Two cross members, one at deck level and one at floor level, carry the lifting load of a 5 t underwater vehicle into its side rails, whose inner faces lie 925 mm either side of the middle and which are 120 mm high. The upper one bears a lifting column at its middle, with up to 98 kN upward and a side pull of 17 kN acting 1.64 m above the beam's axis; a post under the column takes the upward pull to two braces, which meet the lower one 880 mm either side of the middle with 49 kN upward and 46 kN inward each. They work in seawater at 4500 m, and two are needed a year.

The side pull decides the section. It makes 17 × 1.64 = 28 kN·m, which splits to both sides of the column, so the upper beam sees 14 kN·m beside it. A 120 × 120 × 12 box has 170 cm³ and is stressed to 82 MPa. Welded 6061 bears about 100 near its seams, so there is little to spare.

The lower beam has an easier life: the braces land only 45 mm from its ends, so squeezing and bending together stay below 25 MPa. I still use the same piece, because two equal beams need one stock size and one saw stop.

The height matches the rails, so top and bottom faces are flush for the welds. Each beam is sawn to 1850 mm. A 13 mm hole through both walls, 60 mm from each end, lets the sea in; closed, the box would be crushed at 45 MPa.

CAD program (build123d, mm):

```python
"""Lift beam."""

import math
from build123d import *

FLOOD_D, FLOOD_IN = 13, 60  # every closed section floods through a hole near each end, or the sea would crush it
FRAME_X = 975
RAIL = (50, 120, 10)
LIFT_BEAM = (120, 120, 12)
DOWN = (Align.CENTER, Align.CENTER, Align.MAX)


def top(z):
    return Plane.XY.offset(z)


def outline(points, plane=Plane.XY):
    """A closed sketch. A third number at a corner is its radius, or its chamfer if negative."""
    turning = sum(a[0] * b[1] - b[0] * a[1] for a, b in zip(points, points[1:] + points[:1]))
    with BuildSketch(plane) as sketch:
        with BuildLine():
            Polyline(*[p[:2] for p in (points if turning > 0 else points[::-1])], close=True)
        make_face()
        for u, v, *size in points:
            if size:
                corner = sketch.vertices().sort_by_distance((u, v, 0))[0]
                fillet(corner, size[0]) if size[0] > 0 else chamfer(corner, -size[0])
    return sketch.sketch


def block(x, y, z, mode=Mode.ADD):
    with Locations((x[0], y[0], z[0])):
        Box(x[1] - x[0], y[1] - y[0], z[1] - z[0], align=Align.MIN, mode=mode)


def drill(d, depth, points=((0, 0),), face=Plane.XY):
    with Locations(face), Locations(*points):
        Cylinder(d / 2, depth, align=DOWN, mode=Mode.SUBTRACT)


def sawn(section, start, end, mitres=(0, 0)):
    """A length of stock along x: (width, height) or (width, height, wall)."""
    w, h, *wall = section
    a, b = (math.tan(math.radians(m)) * w / 2 for m in mitres)
    extrude(outline([(start - a, -w / 2), (end - b, -w / 2), (end + b, w / 2), (start + a, w / 2)]), h / 2, both=True)
    if wall:
        block((start - 2 * w, end + 2 * w), (wall[0] - w / 2, w / 2 - wall[0]), (wall[0] - h / 2, h / 2 - wall[0]), Mode.SUBTRACT)


def flooded(section, start, end, mitres=(0, 0), inset=FLOOD_IN):
    sawn(section, start, end, mitres)
    drill(FLOOD_D, section[1], [(start + inset, 0), (end - inset, 0)], top(section[1] / 2))


with BuildPart() as beam:
    flooded(LIFT_BEAM, RAIL[0] - FRAME_X, FRAME_X - RAIL[0])

result = beam.part
```
